The rear half of a small desk robot's head closes the skull and ties it to the neck; 40 are needed a year, for dry rooms. Measured from the neck's tilting axis (x forward, z up), the neck post is 29 mm deep and 27.4 mm wide with 7.5 mm corners and ends at z = 34, and a tab on it, with its rear face at x = -14.5, brings two M2 screws from the front at y = ±4, z = 38. The front half meets this one at x = -4, where the head is 46 mm wide and runs from z = 24.5 to 78.5 (69.5 at its flanks); it brings four M2 screws from the sides at x = -0.5, z = 44 and 61.5, through walls whose inner faces lie at y = ±21.2, and passes on a sideways knock of 15 N.

A light closed shell has to take screws from two directions. I print it in PA12 powder, seam down, with a 1.8 mm wall, so the hollow needs no supports.

The neck's tab ends well short of the skull. A solid pad, 16 mm wide and 8 mm high, fills that distance and holds two heat-set inserts.

The front half's screws come in ahead of the seam, so four tongues reach 6.7 mm past it. Each is 6.5 mm high and 5.5 mm thick, carries an insert, and lies against the inside of the front's wall. The tongues also line up the two halves, and their tips are bevelled to enter easily.

The floor is cut out round the neck post with 0.15 mm of play. A side knock closes that play and then bears on the post, so the two pad screws don't take it alone. A groove 0.6 mm wide and 0.4 mm deep runs along the seam.

The part in build123d (millimetres):

```python
"""Head back."""

from functools import cache
from math import cos, radians, sin, tan
from build123d import *

WALL = 1.8
PLAY = 0.15
CORE_Y = 13.7
HEAD_CENTRE, HEAD_SEAM = (-2.5, 50), -4
HEAD_BAND, HEAD_PANEL = (15, 28.5, 30.5), (23, 19.5, 19.5)  # half width, radius of the crown, x at the chin
HEAD_HEM = [(-40, 29), (-8, 24.5), (3, 24.5), (5.5, 22), (20, 20.5), (29, 15.5), (40, 15.5)]
NECK_DEPTH = 14.5
NECK_CORNER = 7.5
NECK_TOP = 34
LINE = 0.4
SEAM_W = 0.6
INSERT_D = 3
BOSS_D = 6.5
SHELL_GRIP = 2
SKULL_GRIP = 1


def along(origin, way, x_dir=None):
    return Plane(origin, x_dir=x_dir, z_dir=way)


X, Y, Z = Vector(1, 0, 0), Vector(0, 1, 0), Vector(0, 0, 1)
TONGUE = [(-8.5, 0.5), (HEAD_SEAM, 0.5), (HEAD_SEAM, 0), (2, 0), (2.7, -0.7), (2.7, -5.5), (-4.5, -5.5)]  # from the back of the head into the front


def sunk(seats, grip=SHELL_GRIP):
    """The mouths of the inserts under these screws."""
    return [seat.offset(-grip) for seat in seats]


NAPE_SCREWS = [along((SHELL_GRIP - NECK_DEPTH, y, 38), X) for y in (-4, 4)]
HEAD_SCREWS = {way: [along((-0.5, way * (HEAD_PANEL[0] - WALL + SKULL_GRIP), z), Y * way) for z in (44, 61.5)] for way in (1, -1)}
PLANES = {"x": lambda at: Plane.YZ.offset(at), "y": lambda at: Plane.XZ.offset(-at), "z": lambda at: Plane.XY.offset(at)}
WAYS = {"x": X, "y": Y, "z": Z}


def outline(axis, at, corners):
    """A sketch square to an axis: corners are (y, z), (x, z) or (x, y)."""
    with BuildSketch(PLANES[axis](at)) as sketch:
        with BuildLine():
            Polyline(*[corner[:2] for corner in corners], close=True)
        make_face()
        for u, v, *radius in corners:
            if radius:
                fillet(sketch.vertices().sort_by_distance((u, v, 0))[0], radius[0])
    return sketch.sketch


def slab(axis, corners, start, end, bevel=(0, 0)):
    """An outline extruded along an axis, with the edges of its first and last face bevelled."""
    with BuildPart() as part:
        extrude(outline(axis, start, corners), end - start, dir=WAYS[axis])
        for size, last in zip(bevel, (0, -1)):
            if size:
                chamfer(part.edges().group_by(Axis((0, 0, 0), WAYS[axis]))[last], size)
    return part.part


def block(x, y, z, bevel=0):
    """A box between two x, two y and two z."""
    with BuildPart() as part:
        with Locations((sum(x) / 2, sum(y) / 2, sum(z) / 2)):
            Box(*(abs(b - a) for a, b in (x, y, z)))
        if bevel:
            chamfer(part.edges(), bevel)
    return part.part


def turned(profile):
    """A profile of (radius, z) revolved about z."""
    with BuildPart() as part:
        revolve(outline("y", 0, profile), Axis.Z)
    return part.part


def cut(*tools):
    add(tools, mode=Mode.SUBTRACT)


def keep(region):
    add(region, mode=Mode.INTERSECT)


def both_sides(half):
    """An outline of (x, y) for y above 0, closed by its mirror image."""
    return half + [(x, -y, *radius) for x, y, *radius in reversed(half)]


def insert_holes(mouths, depth=5):
    """Holes for M2 heat-set inserts, with a lead-in."""
    tool = turned([(0, -depth), (INSERT_D / 2, -depth), (INSERT_D / 2, -0.3), (INSERT_D / 2 + 0.3, 0), (0, 0)])
    cut(*(mouth * tool for mouth in mouths))


def half(solid, axis, start, end):
    """What lies of a solid between two planes."""
    spans = {name: (start, end) if name == axis else (-200, 200) for name in "xyz"}
    return solid & block(*spans.values())


def head_section(y, radius, chin):
    x, z = HEAD_CENTRE
    jaw = radians(40)
    with BuildSketch(PLANES["y"](y)) as sketch:
        with BuildLine():
            nape = (x - radius * sin(jaw), z - radius * cos(jaw))
            ThreePointArc((x + radius, z + 1), (x, z + radius), nape)
            Polyline(nape, (nape[0] + (nape[1] - 10) / tan(jaw), 10), (chin, 10), (x + radius, z + 1))
        make_face()
    return sketch.sketch


@cache
def head_skin(wall=0):
    rows = [
        (y - wall * lean, radius - wall * shrink, chin - wall * shrink)
        for (y, radius, chin), lean, shrink in ((HEAD_PANEL, 1, 0.4), (HEAD_BAND, 0.4, 1))
    ]
    with BuildPart() as skin:
        loft([head_section(-y, radius, chin) for y, radius, chin in rows] + [head_section(*row) for row in reversed(rows)], ruled=True)
        keep(slab("y", [(x, z + wall) for x, z in HEAD_HEM] + [(40, 90), (-40, 90)], -30, 30))
    return skin.part


def neck_plan(play=0):
    return both_sides([(way * (NECK_DEPTH + play), CORE_Y + play, NECK_CORNER + play) for way in (1, -1)])


@cache
def head_shell():
    with BuildPart() as shell:
        add(head_skin())
        cut(head_skin(WALL), slab("z", neck_plan(PLAY), 10, 30))
    return shell.part


with BuildPart() as head:
    add(half(head_shell(), "x", -50, HEAD_SEAM))
    cut(block((HEAD_SEAM - SEAM_W, HEAD_SEAM), (-30, 30), (20, 90)) - head_skin(LINE))
    for way, seats in HEAD_SCREWS.items():
        tongue = [(x, way * (HEAD_PANEL[0] - WALL + y)) for x, y in TONGUE]
        add([slab("z", tongue, seat.origin.Z - BOSS_D / 2, seat.origin.Z + BOSS_D / 2) for seat in seats])
        insert_holes(sunk(seats, SKULL_GRIP), 5.5)
    add(block((-40, -NECK_DEPTH), (-8, 8), (NECK_TOP, 42)) & head_skin(WALL / 2))  # the pad that the neck is screwed to
    insert_holes(sunk(NAPE_SCREWS))

result = head.part
```
